For a service cart: a container for napkins and food scraps, hung on the end of the top shelf and emptied several times a shift.

- Datum: the top of the shelf's edge, 814 mm above the floor. The edge is about 12 mm wide, with a nearly upright outer face and an inner face that slopes 5° to the deck, 17 mm down.
- The end of the middle shelf is in line below, with its edge at -323 mm.
- Between the shelves' corners there is 306 mm at the tightest.
- A handle crosses at +50 mm; the container is taken out under it.
- At least 20 litres as it hangs, with 50 N of contents.
- It must also stand by itself on a floor or table.
- Lifted off by hand, no tools. Food acids, hot water, detergent.
- 20,000 a year.

Twenty litres in a width of 306 mm has to come from depth, because reaching further out would help to tip the cart. The bin is 194 x 306 mm at the rim and 510 mm deep.

At that depth the taper costs volume. With 2° a side the bin holds 23.7 litres; 4° would leave about 20, with nothing for the tilt. PP, injection moulded over a deep core with 2.5 mm walls, releases at 2°.

A ribbed hook over the shelf's edge carries the weight, and its lip catches about 10 mm behind. The bin swings in by its 2° until the inner wall is upright. That wall has no step, so it lies against both shelves. The other three step in by 3 mm below a 30 mm collar.

Under the floor, a rim 8 mm high lets the bin stand. The sprue enters at the middle of the floor, and its stub, cut level with that rim, props the floor.

The part in CadQuery (millimetres):

```python
"""Waste bin, drawn upright, without the 2° by which it swings in.

The origin is at the top of the inner wall, which hangs 17 mm above the top of the shelf's edge.
"""

import math

import cadquery as cq

side_draft, core_draft = 1, 0.6
deck_z = 21
rim_h, rim_w, rim_draft = 38, 14, 5
wall = 3
sprue_d = 6
rib_t = 2.2
waste_depth, waste_collar, waste_taper = 510, 30, 2
bin_l, bin_w, bin_step = 194, 306, 3
bin_r, collar_r, bin_above_rim = 14, 7, 17
foot_inset, foot_h = 15, 8  # the rim that the waste bin stands on
hook_l, hook_w, hook_h = 30, 274, 28
hook_beads, bead_w, bead_h = (7, 14, 27), 3, 1.5
bin_wall = 2.5
hook_bays = 5


def tub(step, inset, depth, taper):
    """A tapered block under a bin's rim; the wall toward the cart, at x = 0, has no step."""
    return (
        cq.Workplane("XY", origin=((bin_l - step) / 2, 0, 0))
        .rect(bin_l - step - 2 * inset, bin_w - 2 * step - 2 * inset)
        .extrude(inset - depth, taper=taper)
        .edges("not >Z" if step else "not (<Z or >Z)")
        .fillet((bin_r if step else collar_r) - inset)
    )


def bin_hook(tilt):
    """A channel along the rim. Its cross ribs sit on the shelf's rim and catch behind it."""
    bay, root = (hook_w - 2 * wall + rib_t) / hook_bays, bin_wall - 0.2
    slope = math.tan(math.radians(rim_draft))
    catch = -rim_w + (rim_h - deck_z) * slope
    hook = (
        cq.Workplane("XY", origin=((root - hook_l) / 2, 0, 0))
        .rect(hook_l + root, hook_w)
        .extrude(-hook_h, taper=core_draft)
    )
    bays = (  # bays between the ribs
        cq.Workplane("XY", origin=(wall, 0, -hook_h))
        .rarray(1, bay, 1, hook_bays)
        .rect(2 * hook_l, bay - rib_t)
        .extrude(hook_h - bin_wall, taper=core_draft)
    )
    rim = (
        cq.Workplane("XZ")
        .transformed(rotate=(0, 0, tilt))
        .polyline([
            (catch, -bin_above_rim),
            (catch - hook_h * slope, -bin_above_rim - hook_h),
            (hook_l, -bin_above_rim - hook_h),
            (hook_l, -bin_above_rim),
        ])
        .close()
        .extrude(hook_w, both=True)
    )
    beads = (
        cq.Workplane("XY")
        .pushPoints([(-x, 0) for x in hook_beads])
        .slot2D(hook_w - 4, bead_w, 90)
        .extrude(bead_h, taper=25)
    )
    return hook.cut(bays).cut(rim).union(beads)


def make_bin(depth, collar, taper):
    return (
        tub(0, 0, collar, taper)
        .union(tub(bin_step, 0, depth, taper))
        .union(bin_hook(taper))
        .cut(tub(0, bin_wall, collar, taper))
        .cut(tub(bin_step, bin_wall, depth, taper))
    )


inset = foot_inset + waste_depth * math.tan(math.radians(waste_taper))
foot_l, foot_w = bin_l - bin_step - 2 * inset, bin_w - 2 * bin_step - 2 * inset
floor = cq.Workplane("XY", origin=((bin_l - bin_step) / 2, 0, -waste_depth))

foot = floor.placeSketch(
    cq.Sketch().rect(foot_l, foot_w).vertices().fillet(collar_r)
).extrude(-foot_h, taper=side_draft)
# the foot's inner wall drafts the other way, so the rim thins toward its tip
hollow = floor.placeSketch(
    cq.Sketch().rect(foot_l - 2 * rib_t, foot_w - 2 * rib_t).vertices().fillet(collar_r - rib_t)
).extrude(-foot_h, taper=-side_draft)
stub = floor.circle(sprue_d / 2).extrude(-foot_h, taper=side_draft)  # the sprue's stub props the floor

result = make_bin(waste_depth, waste_collar, waste_taper).union(foot.cut(hollow)).union(stub)
```
